A robot's forearm is an open casting with a motor, a belt and a cable plug inside, and this part closes it. Measured from the elbow axis toward the wrist, the casting's flat rim runs from −76 to 116. It is 93 mm wide at both ends and about 107 near 22, with 28 mm corners at the elbow end. M3 threads stand at 109 (±38 from the centre line), −22 (±45) and −62 (±34). Two air unions with M10 × 1 threads and 12 mm nuts have to come out through it near the elbow axis, for 4 mm tubes that get tugged by hand. The motor lies beside them, from −8 to 60 along the arm; it begins 5 mm to one side of the centre line and comes within 1.4 mm of the rim's plane. The closed side passes the robot's column, which stands 45 mm from the rim. It comes off whenever the belt is tightened. One per robot makes 200 a year.

The rim is flat, so the cover can be a flat plate and needs no bending: one laser cut makes the outline, six 3.4 mm screw holes and two 10.2 mm holes for the unions.

A thickness of 2 mm in 5052 aluminium stays flat over the longest gap between screws, 131 mm, and gives the unions a firm seat when someone pulls a hose. It takes 2 of the 45 mm to the column and leaves the rest for unions and tubes.

The union holes stand at +8 and −8 along the arm, 6 mm off the centre line on the side away from the motor, which leaves 4 mm between it and the nuts. At 16 mm apart, two 12 mm nuts, nearly 14 across their corners, turn without touching.

The outline follows the rim without reaching beyond it, so no edge stands out to catch. For belt work the air is shut off and vented, six screws come out, and the two tubes that enter the unions from behind are pulled out.

The part in FreeCAD (millimetres):

```python
"""Forearm cover.

x runs from the elbow axis toward the wrist, z from the forearm's mid-height.
The casting's rim is at z = -37, the cover's outside faces down, and the motor lies on the +y side.
"""

from math import sin, tan
import FreeCAD as App
import Part
from FreeCAD import Vector

CLEAR = {2: 2.4, 2.5: 2.9, 3: 3.4, 4: 4.5, 5: 5.5, 6: 6.6, 8: 9, 10: 11}


def mirrored(*points):
    return [(x, side * y) for x, y in points for side in (1, -1)]


AIR_SEAT_D = 10.2
FORE_ROWS = [(116, 46.5, 4), (22, 55.5, 500), (-76, 46.5, 28)]
FORE_HALF = 39
FORE_COVER_T = 2
FORE_SCREWS = mirrored((109, 38), (-22, 45), (-62, 34))
AIR_OUTLETS = [(8, -6), (-8, -6)]


def outline_edges(points, z):
    """The edges at height z round a list of corners; the third number rounds a corner."""
    stops = []
    for before, (x, y, size), after in zip(points[-1:] + points[:-1], points, points[1:] + points[:1]):
        corner = Vector(x, y, z)
        back, on = ((Vector(p[0], p[1], z) - corner).normalize() for p in (before, after))
        half = back.getAngle(on) / 2
        cut = size / tan(half)
        crown = corner + (back + on).normalize() * (size * (1 / sin(half) - 1))
        stops.append((corner + back * cut, crown, corner + on * cut))
    edges = []
    for (start, crown, end), (following, _, _) in zip(stops, stops[1:] + stops[:1]):
        edges.append(Part.Arc(start, crown, end).toShape())
        edges.append(Part.LineSegment(end, following).toShape())
    return edges


def link_outline(rows):
    """A link's corners from its rows."""
    return rows + [(x, -y, r) for x, y, r in rows[::-1]]


profile = Part.Face(Part.Wire(outline_edges(link_outline(FORE_ROWS), -FORE_HALF)))
cover = profile.extrude(Vector(0, 0, FORE_COVER_T))

holes = [Part.makeCylinder(CLEAR[3] / 2, FORE_COVER_T, Vector(x, y, -FORE_HALF)) for x, y in FORE_SCREWS]
holes += [Part.makeCylinder(AIR_SEAT_D / 2, FORE_COVER_T, Vector(x, y, -FORE_HALF)) for x, y in AIR_OUTLETS]

result = cover.cut(holes)
Part.show(result)
```
